Cover the right flank of a rental cleaning robot, which is knocked by trolleys and feet with up to 290 N and must come off for service. Positions are x rearward from the drive axle, y from the centreline and height from the floor. The body's side lies at y 198.5. A steel plate, top face at 143, has M4 screws at (-86, 179) and (24, 179); the chassis has a boss for a 3.5 mm screw at (-99, 184), top at 50. Behind the shell's front edge stands a steel flange, from x -214 to -182 (below 118 only from x -203) and from 44 to 294 high, with its outer face at y 186. The moving bumper comes back to x -195 and a removable rear module starts at 87. Above 162, from x -170 rearward, the side of a water tank stands at y 188, and the lid's edge is at 303. The enclosure is to meet IP33. We need 3,000 a year, painted.

The shell is a shallow, painted panel that takes knocks: PC-ABS, 2.8 mm thick, moulded and drawn sideways.

It covers the flank from 41 to 182 mm above the floor, so that it overlaps the tank's foot. Ahead of the tank a column about 21 mm wide goes on up to the lid. The front and bottom edges turn inward 10 mm, which stiffens the panel and hides its thickness at the gaps. The front edge stands at x -193, 2 mm behind the pushed-in bumper.

Three tabs, 1.4 mm thick at their screws, carry it. Their slots are open inward, so once the tank tray above them is out, the screws need only be loosened and the shell pulls off sideways. The tabs lie flat on plate and chassis and take a push edge-on. They do not hold the column: 290 N at its top would put about 300 MPa in its foot, and PC-ABS yields near 55. It bends in only 2.5 mm, though, before its front edge rests on the steel flange.

Where they meet the face the tabs are at most 1.7 mm thick, 60 % of its wall. Tabs of 2.5 mm would come to 2.8 mm there with their draft, as thick as the face itself, and sink marks would show through the paint. The taper is all on top, so that the tabs draw and still lie flat below. An upright rib, no thicker than the tab, runs along each side and keeps it stiff; the two stand 9.3 mm apart, which lets the 8 mm head of an M4 screw pass.

The thin tab needs a shorter screw in the chassis. One of 16 mm would reach 14.6 mm into the boss, whose hole is 14.5 mm deep, and would stop before it clamps. We ask the chassis' designer for a 13 mm screw, which still has 11.6 mm in the boss.

A field of 9 × 13 square holes opens the face. They are 2.4 mm wide, which keeps out the 2.5 mm probe of IP3X; at 2.6 mm they would be 0.1 mm too large.

The part in build123d (millimetres):

```python
"""Right shell. Here the drive axle is at x -14, so each x is 14 less than in the brief."""

import math
from build123d import *

DRAFT = 1
WALL = 2.8                                     # shells
COVE = 1.7
HALF, NOSE_X, TAIL_X = 198.5, -321.5, 198.5
BOW_R, CORNER_R, TAIL_R = 850, 82, 172
CORNER_X, CORNER_Y = -231, HALF - CORNER_R
SKIRT_Z = 41
GAP_X = -214
SIDE_X, COLUMN_X, COLUMN_TOP, SIDE_RETURN = (-207, 72), -186, 301.2, 10
SIDE_ROWS, COLUMN_ROWS = [(35, 0), (173, 0.4), (182, 7)], [(35, 0), (173, 0.4), (305, 3.4)]
GRILLE, GRILLE_COUNT, GRILLE_PITCH = (-151, 79), (9, 13), 4.4
TAB_T, TAB_RIB = 1.3, 5                        # a tab's thickness at its tip, at most 1.7 at the face; its ribs' height
UPPER_TABS, LOWER_TAB, LOWER_TAB_Z = [(-100, 179), (10, 179)], (-113, 184), 50
FRAME_Z, FRAME_T, FRAME_HALF = 140, 3, 186
FRAME_TOP = FRAME_Z + FRAME_T


def point(axis, u, v, w):
    return Vector(*{"z": (u, v, w), "x": (w, u, v), "y": (u, w, v)}[axis])


def tan(degrees):
    return math.tan(math.radians(degrees))


def polar(r, degrees, u=0.0, v=0.0):
    return u + r * math.cos(math.radians(degrees)), v + r * math.sin(math.radians(degrees))


def rect(u0, u1, v0, v1, r=0):
    (u0, u1), (v0, v1) = sorted((u0, u1)), sorted((v0, v1))
    return [(u0, v0, r), (u1, v0, r), (u1, v1, r), (u0, v1, r)]


def both(half):
    """The corners of an outline that is symmetric in v, from those on one side."""
    return [*half, *((c[0], -c[1], *c[2:]) for c in reversed(half))]


def outline(corners, w=0.0, axis="z", inset=0.0):
    """A closed sketch through corners (u, v) or (u, v, radius), drawn in by inset."""
    spots = [Vector(*c[:2]) for c in corners]
    hand = math.copysign(1, sum(a.cross(b).Z for a, b in zip(spots, spots[1:] + spots[:1])))
    ends = []
    for k, spot in enumerate(spots):
        come, go = (spot - spots[k - 1]).normalized(), (spots[(k + 1) % len(spots)] - spot).normalized()
        spot += Vector(-come.Y - go.Y, come.X + go.X) * (hand * inset / (1 + come.dot(go)))
        r = corners[k][2] if len(corners[k]) > 2 else 0
        if r:
            r, half = max(r - inset * math.copysign(1, hand * come.cross(go).Z), 0.2), math.acos(come.dot(go)) / 2
            ends.append((spot - come * r * math.tan(half), spot + (go - come).normalized() * r * (1 / math.cos(half) - 1), spot + go * r * math.tan(half)))
        else:
            ends.append((spot,))
    ends, edges = [[point(axis, p.X, p.Y, w) for p in end] for end in ends], []
    for end, following in zip(ends, ends[1:] + ends[:1]):
        if len(end) == 3:
            edges.append(Edge.make_three_point_arc(*end))
        if (end[-1] - following[0]).length > 1e-6:
            edges.append(Edge.make_line(end[-1], following[0]))
    return Wire(edges)


def prism(corners, w0, w1, draft=0.0, axis="z", inset=0.0):
    """An outline extruded from w0 to w1; it narrows toward w1 by the draft."""
    if draft:
        return Solid.make_loft([outline(corners, w0, axis, inset), outline(corners, w1, axis, inset + abs(w1 - w0) * tan(draft))], ruled=True)
    return Solid.extrude(Face(outline(corners, w0, axis, inset)), point(axis, 0, 0, w1 - w0))


def block(u0, u1, v0, v1, w0, w1, r=0, draft=0.0, axis="z"):
    return prism(rect(u0, u1, v0, v1, r), w0, w1, draft, axis)


def grow(*features):
    add(list(features))


def cut(*features):
    add(list(features), mode=Mode.SUBTRACT)


def corners_of(shape, hollow, where):
    """The shape's hollow or proud edges, of those whose middle meets the condition."""
    normals, found = {}, []
    for face in shape.faces():
        for edge in face.edges():
            if where(edge @ 0.5):
                normal = face.normal_at(edge @ 0.5)
                if edge in normals and normals[edge].cross(normal).dot(edge % 0.5) * (1 if hollow else -1) > 0.3:
                    found.append(edge)
                normals[edge] = normal
    return found


def cove(part, r, where=lambda p: True):
    """Rounds these inside corners of the piece that is being built."""
    fillet(corners_of(part.part, True, where), r)


def plan(z, inset=0.0, part="all"):
    """The plan at a height: bowed front, round corners, larger ones at the tail. The "nose" flares for draft, the "tail" is cut square ahead."""
    half, flare = HALF - inset, DRAFT * (part == "nose")
    if part == "tail":
        return outline(both([(CORNER_X - 20, HALF), (TAIL_X, HALF, TAIL_R)]), z, inset=inset)
    corner, centre_y = CORNER_R - inset, CORNER_Y - (GAP_X - CORNER_X) * tan(flare)
    meet = math.degrees(math.asin(centre_y / (BOW_R - CORNER_R)))
    centre_x = NOSE_X + BOW_R - (BOW_R - CORNER_R) * math.cos(math.radians(meet))
    a, b, side = (polar(corner, 180 - angle, centre_x, centre_y) for angle in (meet, 45, 90 - flare))
    bend = TAIL_X - TAIL_R
    edges = [Edge.make_three_point_arc((*side, z), (*b, z), (*a, z)), Edge.make_line((*side, z), (bend, side[1] + (bend - side[0]) * tan(flare), z))]
    if not flare:
        edges.append(Edge.make_three_point_arc((bend, half, z), (*polar(TAIL_R - inset, 45, bend, HALF - TAIL_R), z), (TAIL_X - inset, HALF - TAIL_R, z)))
    end = edges[-1] @ 1
    bow = Edge.make_three_point_arc((*a, z), (NOSE_X + inset, 0, z), (a[0], -a[1], z))
    return Wire([bow, *(edge.mirror(Plane.XZ) for edge in edges), Edge.make_line((end.X, -end.Y, z), end), *reversed(edges)])


def hull(rows, wall=0.0, part="all"):
    """The body through rows of (height, inset), or the room inside a wall."""
    return Solid.make_loft([plan(z, inset + wall, part) for z, inset in rows], ruled=True)


def side_body(wall=0.0):
    """The right side shell's outside, or the room behind its face and returned edges."""
    front, end, reach = SIDE_X[0], SIDE_X[1] + 30 * bool(wall), (HALF - 45, HALF + 5)
    low = prism([(front, SKIRT_Z), (end, SKIRT_Z), (end, SIDE_ROWS[-1][0] + 0.6 + 9 * bool(wall), 12), (front, SIDE_ROWS[-1][0] + 0.6 + 9 * bool(wall))], reach[1], reach[0], -DRAFT, "y", wall)
    column = prism([(front, 100), (COLUMN_X + 30, 100), (COLUMN_X + 30, SIDE_ROWS[1][0] - 0.5), (COLUMN_X - 0.3, SIDE_ROWS[1][0] - 0.5, 10), (COLUMN_X - 0.3, COLUMN_TOP - 0.3), (front, COLUMN_TOP - 0.3)], reach[1], reach[0], -DRAFT, "y", wall)
    return hull(SIDE_ROWS, wall, "tail").intersect(low).solids()[0].fuse(hull(COLUMN_ROWS, wall, "tail").intersect(column).solids()[0])


def side_room():
    return hull([(20, SIDE_RETURN), (320, SIDE_RETURN)], part="tail")


def side_shell(part):
    """Its slotted tabs are clamped to the frame plate and the chassis."""
    grow(side_body())
    cut(side_body(WALL), side_room())
    cove(part, COVE, lambda p: p.Z < SKIRT_Z + WALL + 1 or p.X < SIDE_X[0] + WALL + 1)
    for (x, y), z in [*((tab, FRAME_TOP) for tab in UPPER_TABS), (LOWER_TAB, LOWER_TAB_Z)]:
        tip, root = y - 5, HALF - 1.5
        tab = prism([(x - 6, tip, 2), (x + 6, tip, 2), (x + 6.6, FRAME_HALF), (x + 9, FRAME_HALF), (x + 9.2, root), (x - 9.2, root), (x - 9, FRAME_HALF), (x - 6.6, FRAME_HALF)], z - 1, z + 3)
        # Flat below, where it is clamped; all its draft is on top
        taper = prism([(tip, z), (HALF, z), (HALF, z + TAB_T + (HALF - tip) * tan(DRAFT)), (tip, z + TAB_T)], x - 10, x + 10, axis="x")
        # The screw's head passes between the ribs
        ribs = [block(x + side * (6 - TAB_T), x + side * 6, z + 0.5, z + TAB_RIB, tip + 2, root, draft=-DRAFT / 2, axis="y") for side in (-1, 1)]
        grow(tab.intersect(taper).solids()[0], *ribs)
        cut(prism([(x - 2.6, y - 7), (x + 2.6, y - 7), (x + 2.25, y + 2.5, 2), (x - 2.25, y + 2.5, 2)], z - 1, z + 3))


with BuildPart() as part:
    side_shell(part)
    spots = [(GRILLE[0] + i * GRILLE_PITCH, GRILLE[1] + k * GRILLE_PITCH) for i in range(GRILLE_COUNT[0]) for k in range(GRILLE_COUNT[1])]
    # Holes of 2.4 keep out the 2.5 probe of IP3X
    cut(*(block(x - 1.2, x + 1.2, z - 1.2, z + 1.2, HALF - 5, HALF + 1, axis="y") for x, z in spots))

result = part.part
```
